A training glove holds the thumb between a cloth back and a pocket under the thumb's pad. The pocket is yours to design.

Datum: the pocket's mouth, on the seam with the thumb's back. The seam lies in one plane.
- The back is 25 mm wide, with 8 mm corners at its front end, 54 mm from the mouth.
- At that end a hard tip holder stands on a foot turned 76° down from the seam plane. The foot is 15.5 mm wide and ends 6 mm down from the seam. The pocket must cover its underside and hold it: a plate 13 mm wide and 7 mm long is bonded inside the pocket, and its two prongs pierce the cloth and are cemented in the foot.
- In the fist the thumb lies on the index. From mid-length to the nose there is 4 mm under the seam plane, except below the tip holder.
- At the mouth the pad needs more room: at least 4 mm deep on one side, rising to 10 mm on the side toward the palm.
- It must stretch to fit and let the wearer feel objects.
- 20,000 a year.

Room is short at the front and needed at the mouth, so the depth has to change along the pocket. Flat cloth cannot take that shape without folds under the pad. I shape jersey on neoprene over a form, only 1 mm thick for feel and stretch.

The front is 3.5 mm deep, within the 4 mm over the index. From a crease 17 mm ahead of the mouth the floor falls at 20° toward the mouth. The crease runs at 45° across the thumb, which makes the mouth about 6 mm deep on one side and almost 12 mm on the palm's side. It is rounded broadly, so no ridge presses on the pad.

Width and front corners follow the thumb's back, 25 mm and 8 mm, so the edges meet for sewing.

Under the tip holder the pocket runs on as a nose 17 mm wide and 9.5 mm long. That covers the 15.5 mm foot with cloth to spare on three sides, and its edges are rounded at 2 mm. Inside, 13 mm of its width stays flat for the plate.

The part in CadQuery (millimetres):

```python
"""Thumb pocket.

The origin lies on the seam plane, 32 mm behind the pocket's mouth. X runs toward the thumb's tip, Y toward the palm, Z toward the thumb's back.
The seam is placed from an air tube that stands on brackets along the thumb's back. The tip cap at the tube's end is the tip holder.
"""

import math
import cadquery as cq

NECK = 4  # the tube is straight so far on each side of a bracket's middle
STAND = 12  # from the tube's axis down to the cloth
CAP_STAND = 14
THUMB_SECTIONS = ((29, 12), (32, 24), (30.5, 14), (28, 52))  # length and bend, from the second bracket to the tip cap
POCKET_CLOTH = 1
POCKET_FOLD_R = 25
THUMB_W = 25
THUMB_R = 8
THUMB_SEAM_TILT, THUMB_SEAM_DROP = 26, 10  # the seam between back and pocket, from the second bracket
THUMB_ARCH_TO = 32
THUMB_PAD_H, THUMB_PAD_R, THUMB_CREASE, THUMB_SLOPE, THUMB_SKEW = 3.5, 6, 49, 20, 45
CHIN_W, CHIN_R, CHIN_SLOPE, CHIN_LENGTH = 17, 2, 35, 9.5  # the pocket's nose runs on under the tip cap
FAR = 300


def pos(x, z):
    return cq.Location((x, 0, z))


def rot(angle):
    return cq.Location((0, 0, 0), (0, 1, 0), angle)


def bend_radius(section):
    length, bend = section
    return (length - 2 * NECK) / math.radians(bend)


def across(section):
    """From one bracket to the next."""
    r = bend_radius(section)
    return pos(NECK, -r) * rot(section[1]) * pos(NECK, r)


def tip_place():
    """The place on the cloth's face under the tip cap, seen from the seam."""
    place = pos(0, THUMB_SEAM_DROP) * rot(-THUMB_SEAM_TILT) * pos(0, STAND)
    for section in THUMB_SECTIONS:
        place = place * across(section)
    return place * pos(0, -CAP_STAND)


def side_view(place):
    x, _, z = place.toTuple()[0]
    return x, z


THUMB_TIP = tip_place()
TIP_PLANE = cq.Plane(THUMB_TIP)
THUMB_NOSE = TIP_PLANE.origin.x - TIP_PLANE.origin.z * TIP_PLANE.xDir.x / TIP_PLANE.xDir.z  # on the seam


def thumb_chin(wall=0):
    """The pocket's nose, flat under the tip cap's foot and a little shorter than a fingertip."""
    top, centre = (side_view(THUMB_TIP * pos(x, -CHIN_R)) for x in (-THUMB_R, CHIN_LENGTH - CHIN_R))
    back = (centre[0] - (top[1] - centre[1]) / math.tan(math.radians(CHIN_SLOPE)), top[1])
    width = CHIN_W - 2 * wall
    return (
        cq.Workplane("XZ", origin=(0, width / 2, 0))
        .polyline([top, back, centre])
        .close()
        .offset2D(CHIN_R - wall, "intersection")
        .extrude(width)
        .edges()
        .fillet(CHIN_R - wall)
    )


def thumb_pocket_body(wall=0):
    """The pad side of the thumb."""
    chin, start, nose = thumb_chin(wall), THUMB_ARCH_TO - NECK, THUMB_NOSE - POCKET_CLOTH / 2 - wall
    slope, skew = (math.tan(math.radians(angle)) for angle in (THUMB_SLOPE, THUMB_SKEW))
    crease = (THUMB_CREASE - wall * slope / 2, wall - THUMB_PAD_H)
    angle = math.radians(THUMB_SLOPE)
    fold = (POCKET_FOLD_R + wall) * math.tan(angle / 2)  # from the crease to each end of its arc

    side = (
        cq.Workplane("XZ")
        .moveTo(0, crease[1] - crease[0] * slope)
        .lineTo(crease[0] - fold * math.cos(angle), crease[1] - fold * math.sin(angle))
        .tangentArcPoint((crease[0] + fold, crease[1]), relative=False)
        .lineTo(FAR, crease[1])
        .lineTo(FAR, THUMB_R)
        .lineTo(0, THUMB_R)
        .close()
    )
    face = cq.Face.makeFromWires(side.val())
    palm, back = (
        cq.Solid.extrudeLinear(face, cq.Vector(skew * reach, reach, 0)) for reach in (THUMB_W, -THUMB_W)
    )

    plan = (
        cq.Workplane("XY")
        .box(nose - start, THUMB_W - 2 * wall, 2 * THUMB_W, centered=(False, True, True))
        .translate((start, 0, 0))
        .edges("|Z and >X")
        .fillet(THUMB_R - wall)
    )

    def on_rim(edge):
        box = edge.BoundingBox()
        return box.zmax < 0 and box.ylen < THUMB_W - THUMB_R

    return (
        cq.Workplane(obj=palm)
        .union(cq.Workplane(obj=back))
        .intersect(plan, clean=True)
        .edges()
        .filter(on_rim)
        .fillet(THUMB_PAD_R - wall)
        .union(chin)
    )


outside = thumb_pocket_body()
room = thumb_pocket_body(POCKET_CLOTH)
low = (THUMB_ARCH_TO, -FAR, -FAR)
high = (FAR, FAR, 0)

result = (
    cq.Workplane("XY")
    .box(*(b - a for a, b in zip(low, high)), centered=False)
    .translate(low)
    .intersect(outside)
    .cut(room)
)
```
